When a cap arrives in a gripper, this sliding pin must report it to an inductive switch. It runs in a 6.2 mm blind bore. Measured from the bore's mouth, the arriving cap stops 22.5 mm outside and should by then have pushed the pin in by 7 mm. An M8 switch with 2 mm range looks at the pin from the side, 29.5 mm inside, its face 4.2 mm from the axis. An M5 screw 12.5 mm inside, its tip 1.8 mm from the axis, must keep the pin in and allow 8 mm of travel. A spring pushes from behind with 1 to 2.4 N; at rest it ends 39.5 mm inside. Two pins a year are needed, in coolant mist.

An inductive switch sees steel best, and a stepped round pin is a lathe job, so it is turned from free-cutting steel 11SMnPb30 and zinc plated against the mist.

The pin is 6 mm in diameter and 69 mm long: 39.5 mm inside the bore and 29.5 mm outside, 7 mm past the cap's final position. Two 3 mm necks do the rest.

The rear neck is 10 mm long and lies centred before the switch at rest. Its surface is 2.7 mm from the switch, out of range. Pushed in 7 mm, the full diameter in front of this neck comes before the switch at 1.2 mm, within the 2 mm range. That range is rated on a flat steel square of 8 mm, though, and a 6 mm round pin shortens it. So the switch is tried with the first pin and, if it stays off, set up to 0.5 mm nearer; the neck is then still 2.2 mm away.

The front neck is 13 mm long. Less the 5 mm screw, that gives 8 mm of travel, and its shoulders are the stops. The screw's tip clears the neck by 0.3 mm, so the pin slides freely. Half-millimetre chamfers on both ends ease it into the bore and meet the cap without a burr.

CAD program (CadQuery, mm):

```python
"""Long feeler, pointing out of its bore along +z; the bore's mouth is at z = 66.5."""

import cadquery as cq

SMALL_BASE = 30
CUP_JAW_NOSE_Z, CUP_JAW_SEAT_DEPTH = 99, 10
CROSS_HOLE_AT = 84
FEELER_D = 6
FEELER_NECK = 3
FEELER_TRAVEL = 8
FEELER_PUSH = 7
FEELER_REAR, FEELER_WAIST = 27, (32, 42)
FEELER_GROOVE = (CROSS_HOLE_AT - SMALL_BASE - 5 / 2, CROSS_HOLE_AT - SMALL_BASE + 5 / 2 + FEELER_TRAVEL)
FEELER_TIP = CUP_JAW_NOSE_Z - CUP_JAW_SEAT_DEPTH + FEELER_PUSH  # its tip, at rest

pin = (
    cq.Workplane("XY", origin=(0, 0, FEELER_REAR))
    .circle(FEELER_D / 2)
    .extrude(FEELER_TIP - FEELER_REAR)
    .faces("<Z or >Z")
    .edges()
    .chamfer(0.5)
)
for start, end in (FEELER_WAIST, FEELER_GROOVE):
    ring = (
        cq.Workplane("XY", origin=(0, 0, start))
        .circle(FEELER_D)
        .circle(FEELER_NECK / 2)
        .extrude(end - start)
    )
    pin = pin.cut(ring)

result = pin
```
